Part of a hollow robot joint: it holds the motor's stator and the shaft's rear bearing.

Datum z = 0: the seat in the arm link, output toward +z.
- Link: pilot bore 70 mm, 3 mm deep; below it an opening of 57 mm with a lead notch at 150°. Eight M3 threads on a 64 mm circle, from 0°.
- Stator: 50 mm diameter, z = −19 to −5; coils stand out 4 mm each end. Its leads, in a 6 mm sleeve, leave at 150°.
- Rear bearing 15 × 24 × 5, z = −31 to −26, fitted from behind and located both ways. The shaft is 15 mm in the bearing and 17 mm ahead of it, from z = −26 to −23.
- Brake, 52 mm, lies against z = −31; three M2.5 screws on a 45 mm circle, from 90°.
- Front shield: 50 mm spigot at z = 0 to 3, flange on z = 3.
- Peak reaction to the link 28 Nm.
- 300 a year.

Stator, bearing and link pilot must share one axis, so the part is turned from 6061-T6, then drilled, tapped and anodised. Aluminium also leads the stator's heat into the link.

The body is 55 mm across and passes the 57 mm opening. A 3 mm flange of 69.96 mm centres in the pilot bore. The stator is bonded into a 50.06 mm bore against a 1 mm step, and the same bore takes the shield's spigot.

The rear wall is 6 mm thick. The bearing seat is 23.99 mm and 4.98 mm deep, so the ring stands 0.02 mm proud and the brake's face clamps it on the shoulder. The shoulder's 21 mm hole clears the shaft.

Eight 3.4 mm holes let long screws clamp the joint to the link. At 28 Nm each screw's clamping must hold 28 / (8 × 0.032) = 109 N by friction. A 6.5 mm radial hole at 150° lets the leads out behind the stator.

The model, in OpenSCAD:

```openscad
// Small motor housing.

$fn = 96;

CLEAR_3 = 3.4;  // ISO 273 clearance hole
LEAD_IN = 0.5;
// on the diameter: pilot, adhesive gap, interference
SLIP = 0.04;
BOND = 0.06;
PRESS = 0.02;

HOUSING_FLANGE = 3;
BACK_WALL = 6;
BEARING_D = 24;
BEARING_W = 5;
BEARING_SEAT = BEARING_D - PRESS / 2;
SEAL_D = 21;
LEAD_HOLE = 6.5;
LEAD_ANGLE = 150;

// z = 0 is the joint's seat in the link, and the output faces +z.
d = 70;  // over the reducer
stator_d = 50;
motor_h = 25;
mount_count = 8;  // the reducer's bolt circle, as sold
board_d = 55;

pcd = d - 6;
housing_d = stator_d + 5;
back = -motor_h - BACK_WALL;
stack_z = 6 - motor_h;

rim = (d - SLIP) / 2;
bore = (stator_d + BOND) / 2;
seat = back + BEARING_W - PRESS;

eps = 0.01;

function toward(a, b, distance) = a + distance * (b - a) / norm(b - a);

// A closed outline. A third number at a corner is its chamfer.
function outline(points) =
    let (n = len(points), xy = [for (p = points) [p[0], p[1]]])
    [for (i = [0 : n - 1])
        each len(points[i]) == 3
            ? [toward(xy[i], xy[(i + n - 1) % n], points[i][2]),
               toward(xy[i], xy[(i + 1) % n], points[i][2])]
            : [xy[i]]];

// Revolves a profile of (radius, height) about the z axis.
module spin(points) {
    rotate_extrude($fn = 240)
        polygon(outline(points));
}

module circle_of(pcd, count, start = 0) {
    for (k = [0 : count - 1])
        rotate([0, 0, start + 360 * k / count])
            translate([pcd / 2, 0, 0])
                children();
}

module hole(d, z0, z1) {
    translate([0, 0, z0 - eps])
        cylinder(d = d, h = z1 - z0 + 2 * eps);
}

// Turns +z outward at that angle, from the axis at height z.
module radial(angle, z) {
    translate([0, 0, z])
        rotate([0, 90, angle])
            children();
}

difference() {
    spin([
        [BEARING_SEAT / 2, back, 0.3],
        [housing_d / 2, back, LEAD_IN],
        [housing_d / 2, 0],
        [rim, 0, 0.3],
        [rim, HOUSING_FLANGE],
        [bore, HOUSING_FLANGE, LEAD_IN],
        [bore, stack_z],
        [bore - 1, stack_z],
        [bore - 1, -motor_h],
        [SEAL_D / 2, -motor_h],
        [SEAL_D / 2, seat],
        [BEARING_SEAT / 2, seat]
    ]);

    circle_of(pcd, mount_count)
        hole(CLEAR_3, 0, HOUSING_FLANGE);

    circle_of(board_d - 10, 3, 90)
        hole(2.5, back, -motor_h);

    radial(LEAD_ANGLE, 3.5 - motor_h)
        hole(LEAD_HOLE, bore - 3, housing_d / 2);
}
```
